Two of these hold a plastic cover on the foot of a pool cleaner, one at each side. They are pushed in from outside.

Measured from the cleaner's middle plane, along the stud:
- The cover's cheek has a flat seat, 9.1 mm across, at 27 mm, and a 7 mm hole through it. Its inner face is at 25.5 mm.
- The foot's wall runs from 23.8 in to 20.8 mm, with a 6 mm hole in line.
- Behind the wall flows water with debris up to 12 mm, so little may stand out there.

The cover must sit without rattling far. Someone may pick the cleaner up by it: 13 N, shared by two studs. No tool may be needed to fit them, and they must let go when pinched from inside. Sun and chlorine. 60,000 a year.

A fastener that goes in by hand and comes out when pinched is a split snap pin. Polypropylene suits it, since the legs have to bend without cracking. It must be a grade stabilised against sunlight and chlorine: plain polypropylene turns brittle in the sun.

The shank is 5.8 mm for the 6 mm hole. A slit of 1.6 mm parts it into two legs with barbs that measure 6.8 mm across. They pass the cheek's 7 mm hole freely, and give way enough to be pushed through the foot's. Letting go sets the slit's width: pinched, the legs meet at their tips first. The barbs' backs lie 5.5 mm along legs of 7.3 mm, so with a slit of 1.2 mm each comes in by only about 0.4 mm and they still measure 6.0 mm, which leaves no clearance in the 6 mm hole. With 1.6 mm each comes in by about 0.55 mm, and they measure about 5.7 mm. The barbs' square backs lie 6.5 mm under the head, about 0.3 mm behind the wall, and the tip reaches only some 2 mm into the water.

Under the head a shoulder of 6.5 mm, 1 mm long, centres the cheek with 0.25 mm a side. The head is 8.5 mm across and 2.2 mm thick, with a rounded edge. At 6.5 N a stud the load is slight.

The mould parts along the stud's length, so the barbs are no undercut and need no slides.

The part in build123d (millimetres):

```python
"""Cover stud. Pushed through the cheek; its barbs catch behind the foot's wall.

z = 0 is the underside of the head, 27 from the cleaner's middle plane; z points outward, away from that plane.
"""

from build123d import *

PLAY = 0.25  # a side, between the shoulder and the cheek's hole
PIN_PLAY, PIN_BARB, PIN_SLIT, PIN_NOSE = 0.1, 0.5, 1.6, 1.8  # of the snap pins; the legs meet at their tips first, and the slit must still let the barbs' backs into the hole
THROAT_HALF = 23.5
WALL = 3
COVER_T = 2.2
STUD_SEAT = 27
STUD_D = 6
STUD_HEAD_D = 8.5
ON_FLOOR = (Align.CENTER, Align.CENTER, Align.MIN)


def outline(*points):
    """A face through the points, in the order given."""
    face = Face(Wire.make_polygon(points))
    return face if face.normal_at().Z > 0 else -face


def turned(*points):
    """A solid of revolution about z through (radius, z) points."""
    with BuildPart() as part:
        with BuildSketch(Plane.XZ):
            add(outline(*points))
        revolve(axis=Axis.Z)
    return part.part


def snap_pin(hole_d, grip, leg, head_d, head_t):
    """A headed pin with two barbed legs; pinched together, they let it out again."""
    shank, tip = hole_d / 2 - PIN_PLAY, -grip - PIN_NOSE
    with BuildPart() as pin:
        add(turned((0, -grip), (shank, -grip), (shank, 0), (head_d / 2, 0), (head_d / 2, head_t), (0, head_t)))
        with Locations((PIN_BARB, 0), (-PIN_BARB, 0)):
            add(turned((0, tip), (shank - PIN_BARB - 0.1, tip), (shank, -grip - 0.5), (shank, -grip), (0, -grip)))
        with Locations((0, 0, tip)):
            Box(PIN_SLIT, head_d, PIN_NOSE + leg, align=ON_FLOOR, mode=Mode.SUBTRACT)
    return pin.part


grip = STUD_SEAT - (THROAT_HALF - WALL)
with BuildPart() as stud:
    add(snap_pin(STUD_D, grip, grip - 1, STUD_HEAD_D, COVER_T))
    fillet(stud.edges().group_by(Axis.Z)[-1], 1.5)
    with Locations((0, 0, -1)):  # a shoulder that centres the cheek
        Cylinder(STUD_D / 2 + PIN_BARB - PLAY, 1, align=ON_FLOOR)

result = stud.part
```
